This screw turns at 1500 rpm to drive a vertical lift, with 240 N along it, 480 N at peak, and must hold the load when power fails. Heights run from the underside of its belt pulley, which has an 8 mm bore, is 20.2 long and has set screws at 3.75; above come a lock nut M10 × 0.75 (21.1 to 26.6), a spacer, two 10 mm bore bearings (28.6 to 40.6), a cup with a 4 mm hub clamped on top of them, and an 8 mm bore bearing from 319.2 to 324.2 that must leave the screw free to grow. A greased bronze nut, Tr 12 × 2, in two halves that a spring parts, works between 49 and 272, and a fitter must be able to wind the lift from below with an 8 mm screwdriver; 200 a year, in room air.

Tr 12 × 2 has a lead angle of 3.3 degrees, well under the friction angle of greased bronze on steel, so the load stays put. Strength is no issue: as a pinned strut 280 mm long, the 9.3 mm neck buckles near 9 kN.

I start from ground 303 bar of the thread's own 12 mm. The crests and the collar need no turning, and a travelling steady can run on the crests while the thread is cut. Both journals are ground between centres.

The lower journal is 10.01 mm, a light press in the bearings. The lock nut pulls them and the cup against the 12 mm collar at 44.6. The upper tip is 7.99 mm and slides, with its shoulder 0.3 mm short of the bearing.

Necks of 9.3 mm, below the thread's root, let the tool run out. The lower end has a flat 0.5 deep for a set screw and a slot 1.4 by 2 mm for the screwdriver. The slot lies inside the pulley's 8 mm bore, and an 8 mm blade 1.2 thick is 8.09 mm across its corners, so it cannot enter a plain bore. I therefore ask the pulley's designer to open the bore to 8.5 mm over its lowest 2 mm, the depth of the slot. The other 18.2 mm still fit the screw.

The part in FreeCAD (millimetres):

```python
"""Lead screw."""

import math
import FreeCAD as App
import Part
from FreeCAD import Vector

LEAD_IN = 0.4
BEARING_PRESS = 0.01
COVER_H = 340
COVER_Z = 30
COVER_TOP = COVER_Z + COVER_H
SHEET = 1
FRAME_TOP = COVER_TOP - SHEET - 0.5
PLATE_T, BASE_Z = 16, 62
BASE_TOP, TOP_Z = BASE_Z + PLATE_T, FRAME_TOP - PLATE_T
OVERRUN = 2
BUSH_SPAN = 46
BUSH_GROOVE_W = 1.3
BUMPER_H = 10
CARRIAGE_Z = BASE_TOP + BUMPER_H + OVERRUN
CIRCLIP_PLAY = 0.1  # at each end, between the carriage that holds the nut and the circlips of its ball bushes
CARRIAGE_H = BUSH_SPAN - 2 * (BUSH_GROOVE_W + CIRCLIP_PLAY)
SCREW_D, LEAD, FLANK, CREST_GAP, BACKLASH = 12, 2, 15, 0.25, 0.05  # Tr 12 x 2, ISO 2904
SCREW_PITCH_D, NUT_BORE_D = SCREW_D - LEAD / 2, SCREW_D - LEAD
SCREW_ROOT_D, NUT_ROOT_D = NUT_BORE_D - 2 * CREST_GAP, SCREW_D + 2 * CREST_GAP
SCREW_NECK_D, SCREW_COLLAR_H, SCREW_RELIEF, UNDERCUT_D, UNDERCUT_W = 9.3, 2, 3, 9.6, 1
WINDING_SLOT_W = 1.4
WINDING_SLOT_H = 2
NUT_GAP = 0.5
NUT_TIMING = (CARRIAGE_H + NUT_GAP - BACKLASH) / 2 % LEAD  # height of a nut half's groove over its flange, on the +x side; so set, the two halves bear on opposite flanks
THRUST_BEARING, TOP_BEARING = (10, 22, 6), (8, 16, 5)  # 7900 and 688: bore, outside, width; the pair sits on a ground m5 journal and in H7
END_FLOAT = 0.3
NIP = 0.1  # the bearing pair stands this far out of the base plate, so that a cap screwed on from below clamps the outer rings
THRUST_Z = BASE_Z - NIP
THRUST_TOP = THRUST_Z + 2 * THRUST_BEARING[2]
CUP_HUB_H = 4
COLLAR_Z = THRUST_TOP + CUP_HUB_H
THREAD_Z = (COLLAR_Z + SCREW_COLLAR_H + SCREW_RELIEF, 310)
LOCK_THREAD_Z = THRUST_Z - 0.5
BELT_PITCH = 3
BELT_TEETH = 80
BELT_ANGLE = -60
SCREW_TEETH, MOTOR_TEETH = 40, 20
SCREW_PITCH_R, MOTOR_PITCH_R = (teeth * BELT_PITCH / (2 * math.pi) for teeth in (SCREW_TEETH, MOTOR_TEETH))
BELT_FREE = BELT_PITCH * (BELT_TEETH - (SCREW_TEETH + MOTOR_TEETH) / 2)
BELT_CENTRES = (BELT_FREE + math.sqrt(BELT_FREE**2 - 8 * (SCREW_PITCH_R - MOTOR_PITCH_R) ** 2)) / 4
BELT_SLANT = math.asin((SCREW_PITCH_R - MOTOR_PITCH_R) / BELT_CENTRES)
BELT_RUN = BELT_CENTRES * math.cos(BELT_SLANT)
PULLEY_HUB_L, PULLEY_FLANGE_T, PULLEY_FACE, PULLEY_SEAT_D, FLAT = 7.5, 1.2, 10.3, 8, 0.5
SCREW_SEAT_D, SCREW_JOURNAL_D, SCREW_TIP_D = PULLEY_SEAT_D - 0.02, THRUST_BEARING[0] + BEARING_PRESS, TOP_BEARING[0] - 0.01
PULLEY_L = PULLEY_HUB_L + 2 * PULLEY_FLANGE_T + PULLEY_FACE
MOTOR_PULLEY_Z = BASE_Z - 1
SCREW_Z = MOTOR_PULLEY_Z - PULLEY_HUB_L - PULLEY_L


def half_section(*points):
    """The section of a turned piece, from (diameter, z) pairs."""
    corners = [Vector(d / 2, 0, z) for d, z in points]
    return Part.Face(Part.makePolygon(corners + corners[:1]))


def groove_width(d, male):
    """Of the trapezoidal thread at that diameter; the backlash comes off the screw."""
    taper = (d - SCREW_PITCH_D) * math.tan(math.radians(FLANK))
    return LEAD / 2 + (BACKLASH + taper if male else -taper)


def thread_grooves(male, timing, start, stop):
    """The turns of the trapezoidal groove from start to stop along z; one passes +x at the height timing."""
    inner, outer = ((d / 2, groove_width(d, male) / 2) for d in (SCREW_ROOT_D, NUT_ROOT_D))
    helix = Part.Wire(Part.makeHelix(LEAD, LEAD, SCREW_PITCH_D / 2).Edges)
    profile = Part.makePolygon([
        Vector(inner[0], 0, -inner[1]), Vector(outer[0], 0, -outer[1]),
        Vector(outer[0], 0, outer[1]), Vector(inner[0], 0, inner[1]), Vector(inner[0], 0, -inner[1])])
    turn = helix.makePipeShell([profile], True, True)
    first, last = math.floor((start - timing) / LEAD - 0.5), math.ceil((stop - timing) / LEAD + 0.5)
    return [turn.translated(Vector(0, 0, timing + k * LEAD)) for k in range(first, last)]


def screw_timing():
    """Where the screw's groove passes its flat, as it stands in the nut."""
    return (CARRIAGE_Z - NUT_GAP + NUT_TIMING + (BACKLASH + LEAD) / 2 + LEAD * SCREW_TURN / 360 - SCREW_Z) % LEAD


def belt_point(along, out):
    """The point so far along the belt, clockwise from where it leaves the screw's pulley, and so far outside its pitch line."""
    sin, cos, wrap = math.sin(BELT_SLANT), math.cos(BELT_SLANT), MOTOR_PITCH_R * (math.pi - 2 * BELT_SLANT)
    large, small = SCREW_PITCH_R + out, MOTOR_PITCH_R + out
    if along < BELT_RUN:
        return large * sin + along * cos, large * cos - along * sin
    if along < BELT_RUN + wrap:
        turn = math.pi / 2 - BELT_SLANT - (along - BELT_RUN) / MOTOR_PITCH_R
        return BELT_CENTRES + small * math.cos(turn), small * math.sin(turn)
    along -= BELT_RUN + wrap
    if along < BELT_RUN:
        return BELT_CENTRES + small * sin - along * cos, -small * cos - along * sin
    turn = BELT_SLANT - math.pi / 2 - (along - BELT_RUN) / SCREW_PITCH_R
    return large * math.cos(turn), large * math.sin(turn)


def mesh_angle(tooth, centre):
    """The turn of a pulley that puts a groove under that tooth of the belt."""
    x, y = belt_point((tooth + 0.5) * BELT_PITCH, 0)
    return BELT_ANGLE + math.degrees(math.atan2(y, x - centre))


SCREW_TURN = mesh_angle(BELT_TEETH - 1, 0)

seat, journal, tip = SCREW_SEAT_D, THRUST_BEARING[0], SCREW_TIP_D
collar, shoulder = COLLAR_Z - SCREW_Z, TOP_Z - END_FLOAT - SCREW_Z
start, stop = (z - SCREW_Z for z in THREAD_Z)
end, run_out = shoulder + TOP_BEARING[2], (SCREW_D - SCREW_NECK_D) / 2
grooves = thread_grooves(True, screw_timing(), start, stop)
origin, axis = Vector(0, 0, 0), Vector(0, 0, 1)

screw = half_section(
    (0, start), (SCREW_D, start), (SCREW_D, stop - run_out), (SCREW_NECK_D, stop), (0, stop)).revolve(origin, axis, 360)
screw = screw.cut(grooves)
screw = screw.fuse(half_section(  # pulley seat, journal and collar
    (0, 0), (seat - 2 * LEAD_IN, 0), (seat, LEAD_IN), (seat, PULLEY_L), (journal - 1, PULLEY_L), (journal, PULLEY_L + 0.5),
    (journal, LOCK_THREAD_Z - SCREW_Z), (SCREW_JOURNAL_D, THRUST_Z - SCREW_Z), (SCREW_JOURNAL_D, collar - UNDERCUT_W),
    (UNDERCUT_D, collar - UNDERCUT_W), (UNDERCUT_D, collar), (SCREW_D, collar),
    (SCREW_D, collar + SCREW_COLLAR_H), (SCREW_NECK_D, collar + SCREW_COLLAR_H), (SCREW_NECK_D, start), (0, start)).revolve(origin, axis, 360))
screw = screw.fuse(half_section(  # neck and top journal
    (0, stop), (SCREW_NECK_D, stop), (SCREW_NECK_D, shoulder), (tip, shoulder), (tip, end - LEAD_IN), (tip - 2 * LEAD_IN, end), (0, end)).revolve(origin, axis, 360))
flat_x = PULLEY_SEAT_D / 2 - FLAT
screw = screw.cut(Part.makeBox(SCREW_D - flat_x, 2 * SCREW_D, PULLEY_HUB_L, Vector(flat_x, -SCREW_D, 0)))  # for the pulley's set screw
screw = screw.cut(Part.makeBox(WINDING_SLOT_W, SCREW_D, WINDING_SLOT_H, Vector(-WINDING_SLOT_W / 2, -SCREW_D / 2, 0)))

result = screw
Part.show(result)
```
